Eight suction cups hang under a robot's gripper, and each needs a hollow fixing that brings it its vacuum. The gripper's bar is 10 mm thick with a 10.5 mm hole. On top, a thin M10 × 1 nut, 3 mm high, secures the fixing, and a push-in hose fitting with a 4 mm long M5 thread screws into its end. Below, a rubber cup is pushed on by hand: its neck is 7 mm inside and 5 mm long, then opens to 9 mm. A cup pulls up to 24 N and is changed when worn, without the fixing turning loose. Water and cleaning agents reach it. 1600 a year.

Free-cutting brass from 14 mm hexagon bar suits a small threaded part like this: the bar's own flats take the spanner, and the rest is turned. Nickel plating protects it from cleaning agents.

The hexagon stays as a collar 4 mm high against the bar. Above it the M10 × 1 thread ends at 16 mm, 3 mm above the nut. An M5 thread, 6 mm deep, takes the fitting and leaves almost 2 mm of wall between the two threads.

Below, an 8 mm neck ends in a 10 mm barb. Both are 1 mm over the cup's bore, so the rubber grips and seals without a clamp. The neck's 5 mm length matches the cup's. A tip that tapers back only to 8 mm is 1 mm over the cup's 7 mm mouth, so the cup meets a blunt edge and is hard to start by hand. The taper therefore runs down to 6.5 mm at the tip, over 3 mm; that leaves 1.15 mm of wall round the bore. A 4.2 mm bore runs right through for the air.

CAD program (CadQuery, mm):

```python
"""Cup stem. z = 0 under the bar; the thread points up and the cup's nipple down."""

import math

import cadquery as cq

CUP_STEM_HEX, CUP_STEM_COLLAR, CUP_STEM_TOP, NIPPLE = 14, 4, 16, (8, 10, 9)
NIPPLE_TIP = 6.5  # under the cup's 7 mm mouth, so that the cup starts by hand


def lathe(corners):
    """A round piece from half its section, as (radius, z)."""
    return cq.Workplane("XZ").polyline(corners).close().revolve(360, (0, 0, 0), (0, 1, 0))


neck, barb, long = NIPPLE[0] / 2, NIPPLE[1] / 2, CUP_STEM_COLLAR + NIPPLE[2]
stem = (
    cq.Workplane("XY")
    .polygon(6, CUP_STEM_HEX / math.cos(math.radians(30)))
    .extrude(-CUP_STEM_COLLAR)
    .union(lathe([
        (0, -long), (NIPPLE_TIP / 2, -long), (barb, 3 - long), (barb, 4 - long),
        (neck, 4 - long), (neck, 0), (4.2, 0), (4.2, 2), (5, 2.8),
        (5, CUP_STEM_TOP - 0.7), (4.3, CUP_STEM_TOP), (0, CUP_STEM_TOP),
    ]))
    .faces(">Z")
    .workplane(origin=(0, 0, CUP_STEM_TOP))
    .cboreHole(4.2, 5, 6)
)

result = stem
```
